Under the aluminium ring of a motion platform sit six bearing brackets, one per leg. Each carries a steel journal of 18 mm diameter that lies level, 33 mm below the ring's underside, and turns slowly by ±82°. Between its collar and its washer the journal is 38.1 mm long.

The leg pulls and pushes on the journal's outer end, 55 mm from the bracket's middle, with up to 4.1 kN. A fork there folds up close, so on that side the body round the journal must stay within 17 mm of the axis.

The ring is 11 mm thick. For each bracket it has a 19 mm hole, and four M6 threads at ±13 mm along the journal and ±27 mm across it. Nothing may stand above the ring's top face. We need 300 a year.

The swings are small and slow under a heavy overhung load, so plain bushes do the job. The bracket takes two flanged ones in a 20 mm bore, reamed in one pass so that they line up. It is 36 mm long; with two 1 mm flanges that fills the journal but for 0.1 mm.

C45, milled from a block, gives a stiff body at this number. The post has a round top of 16 mm radius, which leaves 6 mm of wall and stays inside the fork's room.

The flange is 72 × 36 × 8 mm. The worst case is a leg that pulls down. The bracket then tips about the flange's far edge: 4.1 kN × 73 mm / (2 × 31 mm) is about 4.8 kN in each of the two M6 screws nearest the leg, which they hold.

A spigot of 18.96 mm takes the sideways thrust. It is 10 mm long, and ends 1 mm below the ring's top.

The part in OpenSCAD (millimetres):

```openscad
// Bracket, drawn upside down: the ring's underside is at z = 0, and the post points to +z.
//
// The bore lies along x, and takes a flanged bush at each end.

$fn = 96;

LEAD_IN = 0.5;  // chamfer on bores, spigots and shaft ends
RUN = 0.04;  // taken off a shaft that runs or slips in its bore
CLEARANCE_M6 = 6.6;
MOUNT_L = 72;
MOUNT_T = 8;
MOUNT_R = 6;
MOUNT_SPIGOT = 19;
MOUNT_HOLES = [for (x = [-13, 13], y = [-27, 27]) [x, y]];
SWIVEL_DROP = 33;
BRACKET_W = 36;
BRACKET_R = 16;
BRACKET_SPIGOT_H = 10;
SWIVEL_BUSH_D = 20;
eps = 0.01;

module flange() {
    hull()
        for (x = [-1, 1], y = [-1, 1])
            translate([x * (BRACKET_W / 2 - MOUNT_R), y * (MOUNT_L / 2 - MOUNT_R), 0])
                cylinder(r = MOUNT_R, h = MOUNT_T);
}

// Side view of the post, with its round top.
module post_outline(height, radius) {
    translate([-radius, 0])
        square([2 * radius, height]);
    translate([0, height])
        circle(radius);
}

module spigot() {
    r = (MOUNT_SPIGOT - RUN) / 2;
    rotate_extrude()
        polygon([
            [0, -BRACKET_SPIGOT_H],
            [r - LEAD_IN, -BRACKET_SPIGOT_H],
            [r, -BRACKET_SPIGOT_H + LEAD_IN],
            [r, 1],
            [0, 1]
        ]);
}

// Cutter for the bore along z, chamfered at both ends.
module bush_bore() {
    r = SWIVEL_BUSH_D / 2;
    end = BRACKET_W / 2;
    rotate_extrude()
        polygon([
            [0, -end - eps],
            [r + LEAD_IN + eps, -end - eps],
            [r, -end + LEAD_IN],
            [r, end - LEAD_IN],
            [r + LEAD_IN + eps, end + eps],
            [0, end + eps]
        ]);
}

module bracket() {
    difference() {
        union() {
            flange();
            rotate([90, 0, 90])
                linear_extrude(BRACKET_W, center = true)
                    post_outline(SWIVEL_DROP, BRACKET_R);
            spigot();
        }
        for (p = MOUNT_HOLES)
            translate([p[0], p[1], -eps])
                cylinder(d = CLEARANCE_M6, h = MOUNT_T + 2 * eps);
        translate([0, 0, SWIVEL_DROP])
            rotate([0, 90, 0])
                bush_bore();
    }
}

bracket();
```
